This small spool switches a hydraulic knee from stance to swing. The piston lifts it when the knee is pressed past straight; oil flow must then hold it up until bending slows. Heights are from the lower face of the cap that it slides in.

- Bore: 4 mm, 24.7 mm deep, open below. A 3 mm port enters from the side, centred 8.8 mm up.
- A 1.8 mm way joins the bore's upper end to the piston's chamber under the cap, so the spool has that chamber's pressure above it too.
- A fixed throat, 3.2 mm wide and 0.8 mm long, ends 6.34 mm up. Below it the passage is 3.6 mm wide.
- The piston's top is 2.07 mm below the face with the knee straight, and 1.11 mm below at 2 degrees past it. The port must begin to open there.
- Total lift: 5.5 mm, against the end of the bore.
- Return spring above it: 2.9 mm inside, 3.4 mm outside, 0.4 to 0.9 N.
- Shut, it holds back 200 bar with very little leakage. No soft seal may add drag.
- 1,500 a year; oil from -10 °C.

A spring of less than 1 N must close this spool, so a ground fit does the sealing. It is turned from 303 stainless and ground; the 7.5 mm land measures 3.99 mm, with 0.01 mm of play.

The tip just meets the piston when the knee is straight. The land's lower edge then overlaps the port by 0.96 mm, which is how far the piston rises by 2 degrees past straight.

Below the land a collar of 3.14 mm hangs 0.96 mm under the throat, so leakage passes it freely and cannot lift it. It enters the throat just as the port opens. From then on, until the collar comes out above the throat at 2.56 mm of lift, the flow has to squeeze through a vee notch 0.35 mm deep in the collar. The pressure between collar and land lifts on 12.5 - 7.7 = 4.8 mm², so about 1 bar overcomes the 0.5 N that the spring has as the port opens. When the flow stops, the same notch lets the oil back and the spring shuts the port.

A 2.6 mm tail guides the spring and stops on the bore's end after 5.5 mm.

The part in CadQuery (millimetres):

```python
"""Trigger plunger.

Origin on its axis at the land's lower edge, z up; shut, that is 6.34 above the cap's lower face.
TRIGGER_PORT, TRIGGER_ROOF, TRIGGER_FLOOR and PISTON_TOP are heights above the cylinder's foot pivot, where the cap's lower face is at 69.5.
"""

import cadquery as cq
from math import cos, hypot, radians, sin, tan

SHIN, LEVER = 160, 28  # knee axis to foot pivot, and to rod eye
BENT = 4
TRIP = 2


def span(flexion):
    """The cylinder's length between its pivots."""
    return hypot(SHIN - LEVER * sin(radians(flexion)), LEVER * cos(radians(flexion)))


DRAWN = span(BENT)
MATCHED = 0.01
PORT_D = 3
STEM_BORE = 4
TRIGGER_PORT = 78.3
TRIGGER_LIFT = 5.5
TRIGGER_ROOF = 94.2
THROAT_D = 3.2
THROAT_L = 0.8
EYE_SHANK_END = 17
ROD_L = 77.5
SHIM_T = 0.5  # under the eye; it is picked for each knee, in steps of 0.05, so that the trigger opens within 0.1 degree of TRIP
POINT = tan(radians(31))  # a twist drill's cone: height over radius
PISTON_TOP = DRAWN - EYE_SHANK_END - SHIM_T - ROD_L
TRIGGER_FLOOR = TRIGGER_PORT - PORT_D / 2 - (span(-TRIP) - span(0))
TRIGGER_LAND = 7.5


def section(profile):
    """The half section of a turned piece, from (diameter, z)."""
    return cq.Workplane("XZ").polyline([(d / 2, z) for d, z in profile]).close()


TRIGGER_TIP, TAIL_D, TRIGGER_COLLAR_D = PISTON_TOP + span(0) - DRAWN - TRIGGER_FLOOR, 2.6, THROAT_D - 0.06
TRIGGER_TAIL = TRIGGER_ROOF + (STEM_BORE - TAIL_D) / 2 * POINT - TRIGGER_LIFT - TRIGGER_FLOOR
TRIGGER_COLLAR, TRIGGER_LAND_D = span(0) - span(-TRIP) - THROAT_L, STEM_BORE - MATCHED
TRIGGER_NOTCH_R = TRIGGER_COLLAR_D / 2 - 0.35  # the bottom of a 90 degree vee
TRIGGER = [(0, TRIGGER_TAIL), (TAIL_D, TRIGGER_TAIL), (TAIL_D, TRIGGER_LAND), (TRIGGER_LAND_D, TRIGGER_LAND),
           (TRIGGER_LAND_D, 0), (1.8, 0), (1.8, TRIGGER_COLLAR),
           (TRIGGER_COLLAR_D, TRIGGER_COLLAR), (TRIGGER_COLLAR_D, TRIGGER_COLLAR - THROAT_L), (1.6, TRIGGER_COLLAR - THROAT_L - 1), (1.6, TRIGGER_TIP), (0, TRIGGER_TIP)]

notch = (
    cq.Workplane("XY", origin=(0, 0, TRIGGER_COLLAR + 0.2))
    .polyline([(TRIGGER_NOTCH_R, 0), (TRIGGER_NOTCH_R + 1, -1), (TRIGGER_NOTCH_R + 1, 1)])
    .close()
    .extrude(-3)
)
plunger = section(TRIGGER).revolve(360, (0, 0, 0), (0, 1, 0)).cut(notch)

result = plunger
```
